Task: the hinged lid that seals a socket's mouth, IP67. Datum: mouth centre with the lid locked, Z outward, Y toward the hinge.

- Seal: a 3 mm sponge on the lid, pressed to 2 mm on a bead at Z 0, radius 30.25 to 31.25, which bulges round a keyway to Y −37.2.
- Lock: a ring turns on the lid. Its bore is 48.6 mm, its pressing face lies at Z 7 and its skirt is 84.4 mm inside. A cap with a 43.9 mm spigot, welded in at Z 9.7, keeps it on. Two lugs, 14 mm wide, stand inside the skirt from radius 36 outward. They must pass the lid's rim, and the arm stops one at each end of the ring's 120° turn, under 5 N m.
- Hinge: 4 mm pin at Y 47, Z −19, between ears 25 mm apart. The barrel's collar has radius 34.3. At 120° the lid stops on blocks beside the barrel, which reach Y 34.8 and have their back faces at Z −19, with 50 N at its far edge. The pin must not disturb the squeeze.
- Spring: 14.8 mm long and 9.2 across, round the pin; one leg presses the lid.
- Plug: its locking ring slides over the barrel while the lid is open. It lifts the arm and needs room in front of the hinge.

50,000 a year.

The load at the far edge acts about 93 mm from the pin, so the arm decides the material: PA6-GF30 V0, injection moulded. Stress there is estimated at 77 MPa, to be tested.

The disc is 2 mm thick and has no hole, so water has no way past the sponge. A groove 2 mm deep locates the sponge and bulges round the keyway. A rib at radius 30.5 takes the ring's pressure almost directly above the bead. The hub, 48 mm outside and 44 inside, centres the ring and receives the cap.

The arm is a curved channel, 24.6 mm wide, between radius 34.8 and 41.6, so it passes between collar and ring. Its sides stop the ring's lugs. Its two 4.6 mm cheeks run on into heels that meet the blocks, and the spring lies between them.

The pin holes are slots, 4.2 × 5 mm. The lid can rise 0.7 mm on the pin, so the ring alone sets the squeeze.

The part in CadQuery (millimetres):

```python
"""Lid. The sealing disc under the ring, with gasket groove, thrust rib, hub and hinge arm."""

import cadquery as cq
from math import cos, radians, sin, tan

WALL = 2.5
THIN_WALL = 1.6
DRAFT = 0.6
PLAY = 0.2
BLEND = 0.8
EDGE = 0.3
STACK_PLAY = 0.4  # where the tolerances of three mouldings add up
SLOPE = tan(radians(DRAFT))
BORE_R = 29.55
KEY_W, KEY_REACH = 7.5, 35.5
HINGE_Y = 47
HINGE_Z = -19
HINGE_FLOAT = 0.6
PIN_D = 4
LID_OPEN = 120
ARM_X, ARM_IN_R, ARM_OUT_R, CHEEK_T, NECK_R, NOTCH_R = 12.3, 34.8, 41.6, 4.6, 4, 3
ELBOW, BELLY, NOTCH, KNUCKLE, SHOULDER = (31, -11), (38.5, -18.6), (41.7, -19.8), (43.5, -24), (51.5, -12.5)  # Y, Z round the arm
HEEL_ROOT = 11.6
HEEL_R = 15
HEEL_T = 3.2
SPRING_SEAT_Y = 37.7
SPRING_WIRE, SPRING_R = 1, 4.1
SPRING_DROOP = 15
SPRING_LEG = (HINGE_Y - SPRING_SEAT_Y - (SPRING_R + SPRING_WIRE / 2) * cos(radians(SPRING_DROOP))) / sin(radians(SPRING_DROOP))
SPRING_TIP_Z = SPRING_R * sin(radians(SPRING_DROOP)) - SPRING_LEG * cos(radians(SPRING_DROOP))
GASKET_T, SQUEEZE, GASKET_IN_R, GASKET_W = 3, 1, 26.5, 3.4  # the gasket is sponge, squeezed by a third
LID_T, ROOT_T, ROOT_X, LID_RIM, HUB_R, THRUST_R, THRUST_Z = 2, 4.5, 20, 5.8, 24, 30.5, 7
LID_Z = GASKET_T - SQUEEZE
LID_TOP, ARM_TOP, ARM_FOOT = LID_Z + LID_T, LID_Z + ROOT_T, HINGE_Z - HEEL_R
ARM_LEAN = (ARM_TOP - ARM_FOOT) * SLOPE
WELD_R = HUB_R - LID_T
CAP_Z = 9.7
RING_EDGE_Z = 7.7
LUG_R = 36


def post(place, d, root_z, tip_z):
    """A drafted post or cored hole, d across at its tip."""
    height = abs(tip_z - root_z)
    direction = cq.Vector(0, 0, -1 if tip_z < root_z else 1)
    cone = cq.Solid.makeCone(d / 2 + height * SLOPE, d / 2, height, cq.Vector(*place, root_z), direction)
    return cq.Workplane(obj=cone)


def heel_point(down, back):
    """(Y, Z) on the shut lid of what lies so far below and behind the pin when the lid is at its stop."""
    c, s = cos(radians(LID_OPEN)), sin(radians(LID_OPEN))
    return HINGE_Y - down * c + back * s, HINGE_Z - down * s - back * c


def arm_side():
    """The lid's arm from the side. A plug's ring lifts it by the slope under the elbow and ends in the notch before the knuckle."""
    tip = heel_point(HEEL_R, HEEL_T)
    start = (ELBOW[0], THRUST_Z)
    side = cq.Sketch().polygon([
        start, ELBOW, BELLY, NOTCH, KNUCKLE, heel_point(HEEL_ROOT, 0), heel_point(HEEL_R, 0),
        tip, (tip[0], tip[1] + WALL), SHOULDER, (HINGE_Y, THRUST_Z), start,
    ])
    for corner in (BELLY, NOTCH, KNUCKLE):
        side = side.reset().vertices(cq.selectors.NearestToPointSelector((*corner, 0))).fillet(NOTCH_R)
    return side.reset()


def hinge_slot():
    """The lid's bore is a slot: the unlocked lid can rise 0.7 mm of the gasket's 1 mm squeeze, and once locked the ring and not the pin sets the squeeze."""
    return (
        cq.Workplane("YZ", origin=(-ARM_X, HINGE_Y, HINGE_Z + (PLAY - HINGE_FLOAT) / 2))
        .slot2D(HINGE_FLOAT + PLAY + PIN_D + PLAY, PIN_D + PLAY, 90)
        .extrude(2 * ARM_X)
    )


def arm_blank():
    """The arm's outline, curved to the room between barrel and ring."""
    far, neck = HINGE_Y + HEEL_R, (ARM_OUT_R + PLAY, SHOULDER[1])
    section = (
        cq.Sketch()
        .polygon([
            (ARM_IN_R, ARM_TOP), (ARM_IN_R + ARM_LEAN, ARM_FOOT), (far, ARM_FOOT), (far, SHOULDER[1]), neck,
            (ARM_OUT_R, RING_EDGE_Z - WALL - STACK_PLAY), (LUG_R + 1, ARM_TOP), (ARM_IN_R, ARM_TOP),
        ])
        .vertices(cq.selectors.NearestToPointSelector((*neck, 0)))
        .fillet(NECK_R)
        .reset()
    )
    side = cq.Workplane("YZ", origin=(-ARM_X, 0, 0)).placeSketch(arm_side()).extrude(2 * ARM_X)
    return cq.Workplane("XZ").placeSketch(section).revolve(360, (0, 0, 0), (0, 1, 0)).intersect(side)


def arm():
    """A channel whose cheeks run on to knuckles and heels."""
    drafted = (
        cq.Workplane("XZ")
        .polyline([(ARM_LEAN - ARM_X, ARM_FOOT), (ARM_X - ARM_LEAN, ARM_FOOT), (ARM_X, ARM_TOP), (-ARM_X, ARM_TOP)])
        .close()
        .extrude(-2 * HINGE_Y)
    )
    # The spring lies between the cheeks, and its leg on the web
    web_y = SPRING_SEAT_Y - (HEEL_R - SPRING_TIP_Z) * SLOPE
    channel = (
        cq.Workplane("XY", origin=(0, web_y + HINGE_Y / 2, ARM_FOOT))
        .placeSketch(cq.Sketch().rect(2 * (ARM_X - CHEEK_T), HINGE_Y).vertices().fillet(BLEND).reset())
        .extrude(ARM_TOP - ARM_FOOT, taper=DRAFT)
    )
    return arm_blank().intersect(drafted).cut(channel).cut(hinge_slot())


groove_r, rim_r, key = BORE_R + GASKET_W + BLEND, BORE_R + LID_RIM, (0, KEY_W / 2 - KEY_REACH)
rib_lean = (THRUST_Z - LID_TOP) * tan(radians(2))
hub_lean = (CAP_Z - LID_TOP) * SLOPE

lid = (
    cq.Workplane("XZ")
    .moveTo(0, LID_Z)
    .lineTo(groove_r - BLEND, LID_Z)
    .tangentArcPoint((groove_r, LID_Z - BLEND), relative=False)
    .lineTo(groove_r, 0)
    .lineTo(rim_r - LID_TOP * SLOPE, 0)
    .lineTo(rim_r, LID_TOP)
    .lineTo(THRUST_R + THIN_WALL / 2, LID_TOP)
    .lineTo(THRUST_R + THIN_WALL / 2 - rib_lean, THRUST_Z)
    .lineTo(THRUST_R - THIN_WALL / 2 + rib_lean, THRUST_Z)
    .lineTo(THRUST_R - THIN_WALL / 2, LID_TOP)
    .lineTo(HUB_R, LID_TOP)
    .lineTo(HUB_R - hub_lean, CAP_Z)
    .lineTo(WELD_R + hub_lean, CAP_Z)
    .lineTo(WELD_R, LID_TOP)
    .lineTo(0, LID_TOP)
    .close()
    .revolve(360, (0, 0, 0), (0, 1, 0))
    .union(arm())
)

# The arm's root fans out to the hub
fan = (
    cq.Workplane("XY", origin=(0, 0, LID_TOP))
    .polyline([(ROOT_X, 0), (ARM_X, ARM_OUT_R), (-ARM_X, ARM_OUT_R), (-ROOT_X, 0)])
    .close()
    .extrude(ROOT_T - LID_T)
)
root = (
    cq.Workplane("XY", origin=(0, 0, LID_TOP))
    .circle(ARM_IN_R + EDGE)
    .circle(WELD_R + 1)
    .extrude(ROOT_T - LID_T)
    .intersect(fan)
)
lid = lid.union(root)

# Rim and groove bulge round the keyway
bulge = post(key, KEY_W + 2 * LID_RIM, LID_TOP, 0).cut(
    cq.Workplane("XY").circle(groove_r + EDGE).extrude(LID_TOP)
)
lid = lid.union(bulge).cut(post(key, KEY_W + 2 * (GASKET_W + BLEND), 0, LID_Z))

gasket_rib = (
    cq.Workplane("XY", origin=(0, 0, LID_Z - WALL))
    .circle(GASKET_IN_R - PLAY)
    .circle(GASKET_IN_R - PLAY - THIN_WALL)
    .extrude(WALL)
)
result = lid.union(gasket_rib)
```
